- A locked door that carries the touch screen on the side of a locker vehicle.
- It fills a place of 370 x 390 among other doors. Upright gaps must be 5, level ones 3.
- Datum: its hinged edge, middle height, outer face. The hinge pin lies 5 in and 6 behind; the door opens 100 degrees.
- Monitor: body 246 x 194, centred 177 from the datum; its bezel, 262 x 210, lies on the outside.
- Lock barrel: 16 across, at 326.
- A stiffening frame, 338 x 366, is put in from behind.
- A foam seal stands on a face 20 behind the datum, along three edges, 6 thick, to be squeezed by a third.
- Rain, sun; 50 a year.

The place less its gaps gives a door of 365 x 387. I fold it as a shallow pan from 1.5 mm 5052 sheet, laser cut and powder coated, so no weld shows on the face.

Top, bottom and free edge fold back to 16 deep, which squeezes the 6 mm seal to 4. They end in lips 8 wide. That gives the foam a smooth land, and still leaves 371 between the lips for the stiffening frame to pass.

The top and bottom bends stop 10.5 short of the free edge, whose own fold is open at both ends. That alone would leave a hole of 9 x 13 at each corner, and rain would run through it past the seal. So the top and bottom walls each run on into the hole with a tab, 8.5 long and 8 wide, which keeps 1 clear of the bends beside it and 0.5 of the free edge's wall. The free edge is folded first, and the tabs then swing into its ends.

This leaves slits round the tabs, 2.5 wide at most, besides those of 1.5 in the face and 2.5 between the lips. After coating, and before the stiffening frame goes in, they are taped outside and filled from within with polyurethane sealant, flush with face and lips and with a fillet behind.

The hinged edge stays flat, since a fold there would sit where the hinge goes. The ends of the top and bottom folds are cut away at a slant beside it, so the heel swings clear of the seal.

The window is 247 x 195, half a millimetre clear of the monitor all round, and the bezel covers its edge by 7.5. The lock's hole is 16.5.

The part in CadQuery (millimetres):

```python
"""Screen door."""

import cadquery as cq

COLUMN = 370
ROW = 390
DOOR_GAP = 5
ROW_GAP = 3
DOOR_W, DOOR_H = COLUMN - DOOR_GAP, ROW - ROW_GAP
DOOR_DEPTH, DOOR_LIP, DOOR_T = 16, 8, 1.5
SCREEN_U, SCREEN_W, SCREEN_H, SCREEN_RIM, KEY_U = 177, 262, 210, 8, 326
PIVOT_N = -6


def door_pan():
    r, top, back, corner = 2 * DOOR_T, DOOR_H / 2, -DOOR_DEPTH, DOOR_W - DOOR_LIP - 1
    inner = DOOR_W - DOOR_T

    pan = (
        cq.Workplane("XY", origin=(0, 0, back))
        .box(corner - DOOR_T, DOOR_H, DOOR_DEPTH, centered=(False, True, False))
        .edges("|X")
        .fillet(r)
        .faces("<X or >X")
        .shell(-DOOR_T)
    )
    opening = cq.Workplane("XY", origin=(0, 0, back)).box(
        corner - DOOR_T, DOOR_H - 2 * DOOR_LIP, 2 * DOOR_T, centered=(False, True, False)
    )
    # between the bends' reliefs
    bridge = cq.Workplane("XY", origin=(corner - DOOR_T, 0, -DOOR_T)).box(
        DOOR_T, DOOR_H - 2 * (r + DOOR_T), DOOR_T, centered=(False, True, False)
    )
    free_edge = (
        cq.Workplane("XZ")
        .moveTo(DOOR_W - DOOR_LIP, back)
        .lineTo(DOOR_W - r, back)
        .tangentArcPoint((DOOR_W, back + r), relative=False)
        .lineTo(DOOR_W, -r)
        .tangentArcPoint((DOOR_W - r, 0), relative=False)
        .lineTo(corner, 0)
        .lineTo(corner, -DOOR_T)
        .lineTo(DOOR_W - r, -DOOR_T)
        .tangentArcPoint((inner, -r), relative=False)
        .lineTo(inner, back + r)
        .tangentArcPoint((DOOR_W - r, back + DOOR_T), relative=False)
        .lineTo(DOOR_W - DOOR_LIP, back + DOOR_T)
        .close()
        .extrude(top, both=True)
    )
    # tabs close the free edge's open ends; sealant fills the slits round them
    tab = cq.Workplane("XY", origin=(corner - DOOR_T, top - DOOR_T, back + r + 1)).box(
        inner - 0.5 - (corner - DOOR_T), DOOR_T, DOOR_DEPTH - 2 * (r + 1), centered=False
    )
    pivot_relief = (
        cq.Workplane("XZ")
        .polyline([(0, PIVOT_N), (0, back), (7, back), (7, back + r + 1)])
        .close()
        .extrude(DOOR_H, both=True)
    )
    return (
        pan.cut(opening)
        .union(bridge)
        .union(free_edge)
        .union(tab)
        .union(tab.mirror("XZ"))
        .cut(pivot_relief)
    )


screen_opening = (
    cq.Workplane("XY", origin=(SCREEN_U, 0, -DOOR_T))
    .box(
        SCREEN_W - 2 * SCREEN_RIM + 1,
        SCREEN_H - 2 * SCREEN_RIM + 1,
        DOOR_T,
        centered=(True, True, False),
    )
    .edges("|Z")
    .fillet(3)
)
key_hole = cq.Workplane("XY", origin=(KEY_U, 0, 0)).circle(16.5 / 2).extrude(-DOOR_T)

result = door_pan().cut(screen_opening).cut(key_hole)
```
